Subject: closing the front end of an underwater battery tube, 1,200 a year. The plug keeps 2 MPa of water out and is never opened in service. If a cell vents, up to 0.7 bar pushes from inside before a relief valve opens.

Zero is the tube's end face, positive into the tube.
- Tube: oval outside, 58 × 42 mm. Its seat is 53 × 35 mm with 16.5 mm corners, 7.5 mm deep, with a bevelled mouth.
- Seal: one O-ring of 2 mm cord, 43 mm bore.
- Battery leads begin at +8 mm.
- Ahead sits a plastic nose with the tube's outline and a 2.5 mm wall, filled with foam that passes the water's pressure on. Its rim ends at −1.5 mm and its foam at −4.6 mm, and it is bonded to the plug, so it needs centring.

The water pushes the plug in and the tube's end stops it, through a 1.5 mm rim with the tube's own outline. Inside it, a 7 mm spigot fits the seat with 0.05 mm a side and has a groove halfway along that squeezes the cord by a quarter. Because the seal is radial, nothing has to clamp it.

From inside, 0.07 MPa on 1,620 mm² gives 113 N. A flexible bond at the shoulder holds that, so no screws pierce the wall.

The web is 4.5 mm thick. Taken as a plate over the full 53 × 35 mm it sees about 0.49·2·35²/4.5² = 59 MPa, far below the yield of 6061-T6. The spigot is hollowed 4 mm deep behind the web to save weight.

In front, a hollow lip 3 mm high fits inside the nose's wall with 0.15 mm a side and centres it for bonding. The oval rules out turning, so the plug is milled from plate, spigot first, then tumbled.

The model, in CadQuery:

```python
"""Front plug. An O-ring seals it, and a flexible bond at its shoulder keeps it in. The tube's end face lies at z = 70.5, and z runs into the tube."""

import cadquery as cq

WALL = 2.5
SPIGOT_L = 7
SPIGOT_PLAY = 0.05
RING_GROOVE = (2.65, 1.5)
PACK_W = 58
PACK_H = 42
PACK_BORE = (52, 34, 16)
SEAT_STOCK = 0.5
PACK_FRONT = 70.5


def pack_oval(inset, z0, z1):
    return cq.Workplane("XY", origin=(0, 0, z0)).slot2D(PACK_W - 2 * inset, PACK_H - 2 * inset).extrude(z1 - z0)


def pack_bore(inset, z0, z1):
    width, height, radius = PACK_BORE
    section = cq.Sketch().rect(width - 2 * inset, height - 2 * inset).vertices().fillet(radius - inset)
    return cq.Workplane("XY", origin=(0, 0, z0)).placeSketch(section).extrude(z1 - z0)


def plug_seat(inset, z0, z1):
    return pack_bore(inset - SEAT_STOCK, z0, z1)


def spigot(section, middle):
    """A spigot for the pocket section(0), with an O-ring's groove halfway along."""
    width, depth = RING_GROOVE
    z0, z1 = middle - width / 2, middle + width / 2
    groove = section(-1, z0, z1).cut(section(depth, z0, z1))
    return section(SPIGOT_PLAY, middle - SPIGOT_L / 2, middle + SPIGOT_L / 2).cut(groove)


RIM_T = 1.5
NOSE_SEAT = WALL + 0.15
NOSE_LIP = WALL + 2.5
FRONT_PLUG_Z = (PACK_FRONT - RIM_T - 3, PACK_FRONT - RIM_T, PACK_FRONT, PACK_FRONT + SPIGOT_L)
PLUG_HOLLOW = (4.5, 4)  # its wall and depth

tip, rim, shoulder, back = FRONT_PLUG_Z
plug = (
    pack_oval(0, rim, shoulder)
    .union(pack_oval(NOSE_SEAT, tip, rim))
    .union(spigot(plug_seat, shoulder + SPIGOT_L / 2))
    .cut(pack_oval(NOSE_LIP, tip, rim))
    .cut(plug_seat(PLUG_HOLLOW[0], back - PLUG_HOLLOW[1], back))
)

result = plug
```
